Lift for a 35 g indoor toy comes from four rotors; this one turns clockwise seen from above. It goes on a plain 1.0 mm motor shaft that stands 4.5 mm above the motor's face, which is the datum. A fixed plastic cap covers that face up to 0.9 mm. The nearest wall is 19.7 mm from the shaft's axis, and the next rotor's axis is 46.7 mm away. In hover it must lift 0.086 N at about 32,000 rpm; full throttle is 38,000 rpm and 0.59 mN m at 3.7 V, and about 40,500 rpm and 0.67 mN m on a fresh cell at 4.1 V. It will strike fingers, curtains and floors, and users should be able to pull it off and replace it. One million are needed a year.

PP bends on a strike where a stiffer plastic would chip, and injection moulding gives a twisted blade at this volume. Two blades span 36.6 mm, which leaves 1.4 mm to the wall.

The blade is a cambered section of 23 mm pitch, widest at 7.1 mm. Its crest is 0.9 mm at the root and still 0.8 at the tip, which helps the mould to fill. At 40,500 rpm a blade of 0.07 g, centred 10 mm out, pulls about 12.6 N. Over a root of about 3 mm² that is about 4.2 MPa, low for PP.

The hub is 3.8 mm across and 4.0 high. Its 1.1 mm bore has three crush ribs on a 0.8 mm circle, which grip the shaft yet let it be pulled off. The bore ends on a shoulder 3.2 mm deep, so the hub always stops 0.4 mm above the cap. A 0.6 mm vent lets the air out.

CAD program (FreeCAD, mm):

```python
"""Propeller CW. Here z = 0 is the hub's underside, 1.3 mm above the motor's face; MOTOR_TOP_Z and HUB_Z are heights in the whole toy."""

import FreeCAD as App
import Part
from FreeCAD import Vector
from math import copysign, pi, radians, sqrt, tan

MOTOR_TOP_Z = 23.3
SHAFT_OUT = 4.5
HUB_D, HUB_H, HUB_Z = 3.8, 4.0, 24.6
HUB_BORE, HUB_VENT_D = 1.1, 0.6
HUB_GRIP_D, HUB_RIB_ANGLE = 0.8, 110  # three crush ribs grip the 1 mm shaft, whose end stops on a shoulder
PROP_R = 18.3
PROP_PITCH = 23.0
BLADE_ROOT_T, BLADE_TIP_T = 0.9, 0.8  # at the section's crest; a thick tip helps the mould to fill
BLADE_CAMBER = 0.04  # of the chord
AEROFOIL = ((1.0, 0.25), (0.8, 0.8), (0.4, 1.0), (-0.1, 1.0), (-0.55, 0.85), (-1.0, 0.22))  # place from leading edge (1) to trailing edge (-1), share of the thickness
BLADE_ROOT_Z, BLADE_TIP_Z = 2.0, 2.5
BLADE_CHORDS = ((1.0, 2.8), (3.5, 4.0), (7.0, 6.1), (11.0, 7.1), (15.0, 6.8), (PROP_R, 5.8))  # radius, chord in plan
TIP_CORNER_R = 1.7

ORIGIN, Z_AXIS = Vector(0, 0, 0), Vector(0, 0, 1)


def lean(height, angle):
    return height * tan(radians(angle))


def section(*points):
    """A half section in r, z."""
    return Part.Face(Part.makePolygon([Vector(r, 0, z) for r, z in points + points[:1]]))


def spline(points):
    curve = Part.BSplineCurve()
    curve.interpolate(points)
    return curve


def crush_ribs(grip_d, angle, z, height):
    """Three V-ribs along a bore, from level z up or down. Their crests lie on a circle of grip_d, and run out in a lead-in."""
    r, depth, end = grip_d / 2, 0.2, z + height
    half_width = lean(depth, angle / 2)
    crest = Vector(r, 0, z)
    profile = Part.makePolygon([crest, Vector(r + depth, -half_width, z), Vector(r + depth, half_width, z), crest])
    rib = Part.Face(profile).extrude(Vector(0, 0, height))
    lead_in = Part.makeCone(r + depth, 0, 2 * (r + depth), Vector(0, 0, end), Vector(0, 0, -copysign(1, height)))
    rib = rib.cut(lead_in.rotated(ORIGIN, Z_AXIS, 180))  # the cone's seam stays clear of the rib
    return Part.makeCompound([rib.rotated(ORIGIN, Z_AXIS, turn) for turn in (0, 120, 240)])


BLADE_STATIONS = (0.5, 3.5, 7.0, 11.0, 15.0, 19.0)
BLADE_TRIM = 0.15  # the outline leaves a land of 0.35 at the leading edge and 0.25 at the trailing edge


def half_chord(r):
    (r0, c0), (r1, c1) = next((pair for pair in zip(BLADE_CHORDS, BLADE_CHORDS[1:]) if r <= pair[1][0]), BLADE_CHORDS[-2:])
    return (c0 + (c1 - c0) * (r - r0) / (r1 - r0)) / 2


def blade_point(r, hand, place, share=0.0):
    """y, z at radius r and that place along the chord, a share of the thickness above the mean line. hand 1 turns anticlockwise."""
    half, slope = half_chord(r) + BLADE_TRIM, PROP_PITCH / (2 * pi * sqrt(r ** 2 + 12))
    thickness = BLADE_ROOT_T + (BLADE_TIP_T - BLADE_ROOT_T) * (r / PROP_R) ** 2
    mean = BLADE_ROOT_Z + (BLADE_TIP_Z - BLADE_ROOT_Z) * r / PROP_R + half * place * (slope - 2 * BLADE_CAMBER * place)
    return hand * place * half, mean + share * thickness * sqrt(1 + slope ** 2)


def blade_sheet(hand):
    wires = []
    for r in BLADE_STATIONS:
        upper, lower = ([Vector(r, *blade_point(r, hand, place, side * share / 2)) for place, share in AEROFOIL] for side in (1, -1))
        wires.append(Part.Wire([
            spline(upper).toShape(),
            Part.makeLine(upper[-1], lower[-1]),
            spline(lower).toShape(),
            Part.makeLine(lower[0], upper[0]),
        ]))
    return Part.makeLoft(wires, True, False, False, 8)


def blade_plan():
    z = -5
    edges, roots, tips = [], [], []
    for side in (1, -1):
        curve = spline([Vector(r, side * c / 2, z) for r, c in BLADE_CHORDS])
        edge = curve.toShape()
        first, last = curve.FirstParameter, curve.LastParameter

        # The tip's corner arc touches the outline where its centre lies TIP_CORNER_R inside both the outline and the tip
        low, high = first, last
        for _ in range(60):
            u = (low + high) / 2
            touch, tangent = edge.valueAt(u), edge.tangentAt(u)
            centre = touch + Vector(tangent.y, -tangent.x, 0) * (side * TIP_CORNER_R)
            if centre.x < PROP_R - TIP_CORNER_R:
                low = u
            else:
                high = u
        tip = Vector(PROP_R, centre.y, z)
        middle = centre + ((touch - centre) + (tip - centre)).normalize() * TIP_CORNER_R

        edges += [curve.toShape(first, u), Part.Arc(touch, middle, tip).toShape()]
        roots.append(edge.valueAt(first))
        tips.append(tip)
    edges += [Part.makeLine(*roots), Part.makeLine(*tips)]
    return Part.Face(Part.Wire(Part.sortEdges(edges)[0]))


def hub_bore():
    """A ribbed bore with a lead-in; the shaft's end stops on its shoulder."""
    r, vent, depth = HUB_BORE / 2, HUB_VENT_D / 2, MOTOR_TOP_Z + SHAFT_OUT - HUB_Z
    bore = section((0, 0), (r + 0.25, 0), (r, 0.25), (r, depth), (vent, depth), (vent, HUB_H), (0, HUB_H)).revolve(ORIGIN, Z_AXIS, 360)
    return bore.cut(crush_ribs(HUB_GRIP_D, HUB_RIB_ANGLE, depth, 0.3 - depth))


def propeller(hand):
    blade = blade_plan().extrude(Vector(0, 0, 15)).common(blade_sheet(hand))
    hub = section((0, 0), (HUB_D / 2 - 0.04, 0), (HUB_D / 2, HUB_H / 2), (HUB_D / 2 - 0.04, HUB_H), (0, HUB_H)).revolve(ORIGIN, Z_AXIS, 360)
    hub = hub.makeFillet(0.4, [e for e in hub.Edges if e.BoundBox.ZMin > HUB_H - 0.01])
    prop = hub.fuse([blade, blade.rotated(ORIGIN, Z_AXIS, 180)]).removeSplitter()
    return prop.cut(hub_bore())


result = propeller(-1)
Part.show(result)
```
